A toy dog's right eye shows as 29 glowing amber dots in a black visor. This part brings the light of two lamps to them. 100,000 a year, indoors.

Depths run forward from the lamp board's face.

- Visor: 1.3 mm thick, leaning back about 45 degrees; its back lies at a depth of about 13 mm in the middle of the dots. Its oblong holes narrow forward by 0.6 degrees a side. They are sized 2.5 × 1.55 mm at the depths below, 2 to 5 mm behind the visor, and so are 0.05 to 0.1 mm smaller at its back.
- Rows from the top: 5, 7, 6, 6 and 5 holes, 3.1 mm apart across and 2.15 mm down. The third and fourth rows lack the sixth of seven places, counted toward the dog's left. The pattern droops 16 degrees outward.
- The top row's holes are sized at depth 4, each lower row's 2.2 mm further forward.
- Head: a shaft behind the visor, centred on the pattern of 7 × 5 places, 22.4 × 11.6 mm with 3.5 mm corners at depth 28, widening 0.7 degrees a side toward the board.
- Stay at least 1 mm off the board. Dots must feel flush.

The light has to reach the visor's surface, or the dots look like dark holes from the side. So the lens is a cap over the lamps with one stud in each hole, all in one piece of amber polycarbonate, which is clear and tough.

It is injection moulded and drawn forward. The studs therefore all point straight forward, although the visor leans, and taper by the same 0.6 degrees as their holes. They are 0.1 mm smaller a side and end 0.05 mm proud of the visor, so the dots feel flush.

The cap's front follows the visor's back at 0.1 mm, which leaves room for cement. Its sides clear the shaft by 0.15 mm. Inside it is hollow with a 1.3 mm wall, open toward the lamps, and its rim stops 1.5 mm short of the board.

The gap in the dots lies toward the dog's left on this eye too, so this lens is no mirror image of the left one.

CAD program (build123d, mm):

```python
"""Right eye lens, drawn in its place in the dog, which looks along -Y; +X is its left and Z is up. The lamp board's face lies at Y = -22."""

import functools
import math
from bisect import bisect
from itertools import accumulate
from build123d import *

DRAFT, PIN_DRAFT = 0.7, 0.6  # ribs, posts and pockets; holes
SHELL_DRAFT = 1.2
PLAY = 0.1
NECK_Y = 2
HEAD_SEAM = (NECK_Y, 45, 84, 164, 123, 2.2, 2.9)


def seam_row(step):
    """The head's section a step from its seam, smaller by the draft."""
    y, half, low, high, *rest = HEAD_SEAM
    lean = abs(step) * math.tan(math.radians(SHELL_DRAFT))
    return (y + step, half - lean, low + lean, high - lean, *rest)


FACE = ((-68, 0, 124, 124, 124, 2.2, 2.3), (-68, 14, 113, 135, 124, 2.2, 2.4), (-56, 33, 99, 137, 122, 2.2, 2.7), (-42, 37, 90, 137, 122, 2.2, 2.9),
        (-34, 39, 86, 152, 122, 2.2, 2.9), (-16, 44, 85, 161, 123, 2.2, 2.9), seam_row(-8), HEAD_SEAM)
VISOR_PROUD = 0.7
VISOR_SUNK = 0.6
EYE_X, EYE_Z, EYE_TILT = 18.7, 144.6, 16
DOT_PITCH, DOT_SIZE = (3.1, 2.15), (2.5, 1.55)  # the visor's holes leave webs of 0.6 that the melt fills
DOT_Y, DOT_STEP = -26, -2.2  # the top row's pins start here, and each lower row's a step further forward
EYE_DOTS = (".#####.", "#######", "#####.#", "#####.#", ".#####.")
EYE_WINDOW = (22.4, 11.6, 3.5)  # wide, high, corner
EYE_BOARD_Y = -22
LENS_Y = EYE_BOARD_Y - 1.5
LENS_WALL = 1.3
LENGTHWISE = Plane((0, 0, 0), x_dir=(0, 1, 0), z_dir=(0, 0, 1))
DOWN = (0, 0, -1)
FORWARD = (0, -1, 0)
REARWARD = (0, 1, 0)


def blend(rows, t):
    """The row at t (0 to 1) on the smooth curve that the control rows span."""
    spans = len(rows) - 3
    knots, k = [0, 0, 0, *range(spans + 1), spans, spans, spans], min(int(t * spans), spans - 1)
    points = list(rows[k:k + 4])
    for level in (1, 2, 3):
        for j in range(3, level - 1, -1):
            share = (t * spans - knots[k + j]) / (knots[k + j + 4 - level] - knots[k + j])
            points[j] = [a + (b - a) * share for a, b in zip(points[j - 1], points[j])]
    return points[3]


def read_off(curve, place):
    """The value of a curve of (place, value) at a place."""
    k = min(max(bisect(curve, (place,)), 1), len(curve) - 1)
    (a, p), (b, q) = curve[k - 1], curve[k]
    return p + (q - p) * (place - a) / (b - a)


@functools.cache
def stations(rows, wall=0.0, open_ends=False, count=24):
    """Evenly spaced sections (x, y0, y1, z0, z1, mid, n above, n below) of a body, a wall inside its skin."""
    fine = [blend(rows, k / 800) for k in range(801)]
    run = [0, *accumulate(math.hypot(b[0] - a[0], max(abs(b[i] - a[i]) for i in range(1, 5))) for a, b in zip(fine, fine[1:]))]
    tips = [end[1] == end[2] for end in (rows[0], rows[-1])]
    first, last = 1.6 * tips[0], run[-1] - 1.6 * tips[1]
    chosen = [list(fine[min(bisect(run, first + (last - first) * k / (count - 1) - 1e-9), 800)]) for k in range(count)]
    if not wall:
        return chosen
    start, end = [-1 if open_ends and not tip else wall for tip in tips]
    x0, x1 = rows[0][0], rows[-1][0]
    for row in chosen:
        row[0] = x0 + start + (row[0] - x0) * (x1 - x0 - start - end) / (x1 - x0)
    for i, way in ((1, -1), (2, 1), (3, -1), (4, 1)):
        if all(row[i] == row[5] for row in rows):  # the flat back of a half body
            continue
        curve = []
        for a, b, c in zip([fine[0], *fine], fine, [*fine[1:], fine[-1]]):
            step = math.hypot(c[0] - a[0], c[i] - a[i])
            point = (b[0] + way * wall * (c[i] - a[i]) / step, b[i] - way * wall * (c[0] - a[0]) / step)
            if not curve or point[0] > curve[-1][0]:
                curve.append(point)
        for row in chosen:
            row[i] = read_off(curve, row[0])
    return chosen


def section(x, y0, y1, z0, z1, mid, above, below, slope=0.0, side=0):
    """The outline across X at x: y0 to y1 wide at height mid, z0 to z1 high. Both halves lean in from mid by slope, the draft."""
    y, half, edges = (y0 + y1) / 2, (y1 - y0) / 2, []
    for way, high, power in ((1, z1 - mid, above), (-1, z0 - mid, below)):
        if side == -way:
            edges.append(Edge.make_line((x, y1, mid), (x, y0, mid)))
            continue
        lean = min(slope * abs(high), 0.6 * half)
        turns = [k * math.pi / 200 for k in range(201)]
        rise = [abs(math.sin(t)) ** (2 / power) if 0 < k < 200 else 0 for k, t in enumerate(turns)]
        fine = [(x, y + (half - lean * r) * math.copysign(abs(math.cos(t)) ** (2 / power), math.cos(t)), mid + high * r) for t, r in zip(turns, rise)]
        run = [0, *accumulate(math.dist(a, b) for a, b in zip(fine, fine[1:]))]
        spots = [(bisect(run, s := run[-1] * k / 12) - 1, s) for k in range(1, 12)]
        inner = [[a + (b - a) * (s - run[i]) / (run[i + 1] - run[i]) for a, b in zip(fine[i], fine[i + 1])] for i, s in spots]
        ways = [Vector(0, -lean, end * high).normalized() * (run[-1] / 12) for end in (1, -1)]
        edges.append(Edge.make_spline([Vector(p) for p in (fine[0], *inner, fine[-1])], ways, parameters=list(range(13)), scale=False))
    return Wire(edges)


def lofted(rows, wall, side, open_ends, at, draft):
    """A smooth solid through the stations. side: only what lies above (1) or below (-1) the widest line; a room then reaches a little past it."""
    seam = [(r[0], r[5]) for r in stations(rows)]
    line = lambda r: side * min(side * r[5], side * read_off(seam, r[0])) - 0.5 * side if side and wall else r[5]
    rows = [(*r[:5], line(r), *r[6:]) for r in stations(rows, wall, open_ends)]
    near = zip([rows[0], *rows], [*rows[1:], rows[-1]])
    steep = [min(math.hypot(1, (b[2] - a[2]) / (b[0] - a[0])), 4) for a, b in near]
    return Solid.make_loft([at * section(*r, math.tan(math.radians(draft)) * s, side) for r, s in zip(rows, steep)])


def centred(rows):
    return tuple((y, -half, half, *rest) for y, half, *rest in rows)


@functools.cache
def cup(rows, wall=0.0):
    """A head shell's or the nose's body, drawn along Y and open at its wide end."""
    return lofted(centred(rows), wall, 0, True, LENGTHWISE, 0)


def slab(plane, wide, high, length, corner=0, draft=DRAFT):
    """A rib or pocket, wide by high on the plane, that grows along the plane's normal by the draft."""
    grown = length * math.tan(math.radians(draft))
    with BuildPart() as block:
        with BuildSketch(plane.offset(length)):
            RectangleRounded(wide + 2 * grown, high + 2 * grown, corner + grown) if corner else Rectangle(wide + 2 * grown, high + 2 * grown)
        extrude(amount=-length, taper=draft)
    return block.part


def half_space(at, normal):
    """All that lies on the side of a plane to which its normal points."""
    return Solid.make_box(400, 400, 200, Plane(at, z_dir=normal).shift_origin(at)).moved(Location(Plane(at, z_dir=normal).from_local_coords((-200, -200, 0)) - Vector(at)))


def tilted(main, lean, angle):
    """A direction turned from main toward lean."""
    return Vector(main) * math.cos(math.radians(angle)) + Vector(lean) * math.sin(math.radians(angle))


def eye_plane(side, y):
    """Looks forward from an eye's middle; the rows of dots droop outward."""
    return Plane((side * EYE_X, y, EYE_Z), x_dir=tilted((1, 0, 0), DOWN, side * EYE_TILT), z_dir=FORWARD)


def eye_room(side, margin=0.0):
    """The shaft behind an eye, from the board out through the face."""
    wide, high, corner = EYE_WINDOW
    return slab(eye_plane(side, -50).reverse(), wide + 2 * margin, high + 2 * margin, 50 + EYE_BOARD_Y, corner + margin)


def eye_dots(side, margin=0.0):
    with BuildPart() as dots:
        for row, line in enumerate(EYE_DOTS):
            with BuildSketch(eye_plane(side, DOT_Y + row * DOT_STEP)):
                with Locations([((col - 3) * DOT_PITCH[0], (2 - row) * DOT_PITCH[1]) for col, mark in enumerate(line) if mark == "#"]):
                    SlotOverall(DOT_SIZE[0] + 2 * margin, DOT_SIZE[1] + 2 * margin)
            extrude(amount=10, taper=PIN_DRAFT)
    return dots.part


side = -1

with BuildPart() as lens:
    add(eye_room(side, -0.15) & cup(FACE, VISOR_SUNK + PLAY))
    add(eye_dots(side, -PLAY) & cup(FACE, -VISOR_PROUD - 0.05))
    add(half_space((0, LENS_Y, 0), REARWARD), mode=Mode.SUBTRACT)
    add(eye_room(side, -0.15 - LENS_WALL) & cup(FACE, VISOR_SUNK + PLAY + LENS_WALL), mode=Mode.SUBTRACT)

result = lens.part
```
